An airborne radio direction finder has its processor in a milled aluminium case, 180 × 220 mm with 8 mm corners. Noise from the processor must not leak out at the lid and reach the antennas below. This part seals that joint electrically.

From the case's centre:

- The rim is 2.5 mm wide. At each corner it widens inward to a slope that cuts 18 mm off both inner sides. At the middle of each side a pillar of 5.5 mm radius widens it.
- Eight round pads, 5.5 mm across, stand 1 mm above the rim and carry the lid: at (±82.5, ±102.5), (±84.5, 0) and (0, ±104.5). The lid's M3 screws pass through them.
- The lid is a 2 mm aluminium sheet, and must not bow between its screws.
- Rim and lid are bare metal where they meet this part.
- The lid comes off for service. 40 a year.

The pads fix the gap at 1 mm, so the seal has only to be soft, conductive and a little too thick. I use conductive foam of 1.5 mm. Tightening the lid squeezes it by a third. That keeps it in touch with both faces, while the push on a 2 mm lid stays low. A solid metal-filled rubber would push much harder and could bow the sheet between screws.

It is one closed frame in the shape of the rim, so no butt joint is left to leak. The pads pass through 5.7 mm holes, 0.1 mm clear all round. At the mid-side pillars that leaves 2.65 mm of foam both inside and outside the pad, so the seal goes right round each screw.

At 40 a year a cutting die would not pay, and a laser cuts the narrow 2.5 mm strips without dragging them.

The model, in FreeCAD:

```python
"""Lid gasket."""

import math

import FreeCAD as App
import Part
from FreeCAD import Vector

CASE_WALL = 2.5
CASE_R = 8
CASE_CORNER = 18
CASE_SCREW = 7.5
PROCESSOR_CASE = (180, 220, 38)
GASKET = 1.5
LID_PAD_D = 5.5
LID_PILLAR = 5.5
ROOM_R = 7
SIDES = ((1, 0), (0, 1), (-1, 0), (0, -1))


def four(x, y, centre=0):
    return [(i * x, centre + j * y) for i in (-1, 1) for j in (-1, 1)]


def pillars(case):
    return four(case[0] / 2 - CASE_SCREW, case[1] / 2 - CASE_SCREW)


MID_PILLARS = [(i * (PROCESSOR_CASE[0] / 2 - LID_PILLAR), j * (PROCESSOR_CASE[1] / 2 - LID_PILLAR)) for i, j in SIDES]
LID_HOLES = pillars(PROCESSOR_CASE) + MID_PILLARS


def arc(points):
    return Part.Arc(*points).toShape()


def line(start, end):
    return Part.LineSegment(start, end).toShape()


def case_room(case):
    """The room inside the walls, with a pillar blended into the middle of each wall."""
    x, y = case[0] / 2 - CASE_WALL, case[1] / 2 - CASE_WALL
    corner_turn = math.radians(45)
    rise = ROOM_R - (LID_PILLAR - CASE_WALL)
    reach = ROOM_R + LID_PILLAR
    blend = math.sqrt(reach**2 - rise**2)
    blend_turn = math.acos(rise / reach)

    edges = []
    first = last = None
    for i, j in SIDES:
        wall = abs(i) * x + abs(j) * y
        half = abs(j) * x + abs(i) * y - CASE_CORNER
        bend = half - ROOM_R * math.tan(corner_turn / 2)

        def at(along, out):
            return Vector(i * out - j * along, j * out + i * along, 0)

        def round_points(centre, turn, side):
            """Start, middle and end of a rounding that leaves the wall."""
            return [
                at(side * (centre + ROOM_R * math.sin(a)), wall - ROOM_R + ROOM_R * math.cos(a))
                for a in (0, turn / 2, turn)
            ]

        corner_in = round_points(bend, corner_turn, -1)[::-1]
        blend_in = round_points(blend, -blend_turn, -1)
        blend_out = round_points(blend, -blend_turn, 1)[::-1]
        corner_out = round_points(bend, corner_turn, 1)
        pillar_tip = at(0, wall + CASE_WALL - 2 * LID_PILLAR)

        if last is None:
            first = corner_in[0]
        else:
            edges.append(line(last, corner_in[0]))
        edges += [
            arc(corner_in),
            line(corner_in[-1], blend_in[0]),
            arc(blend_in),
            arc([blend_in[-1], pillar_tip, blend_out[0]]),
            arc(blend_out),
            line(blend_out[-1], corner_out[0]),
            arc(corner_out),
        ]
        last = corner_out[-1]
    edges.append(line(last, first))
    return Part.Face(Part.Wire(edges))


case = PROCESSOR_CASE
pads = LID_HOLES
pad_d = LID_PAD_D

frame = Part.makeBox(case[0], case[1], GASKET, Vector(-case[0] / 2, -case[1] / 2, 0))
frame = frame.makeFillet(CASE_R, [e for e in frame.Edges if e.BoundBox.ZLength > GASKET / 2])
frame = frame.cut(case_room(case).extrude(Vector(0, 0, GASKET)))
for px, py in pads:
    frame = frame.cut(Part.makeCylinder(pad_d / 2 + 0.1, GASKET, Vector(px, py, 0)))

result = frame
Part.show(result)
```
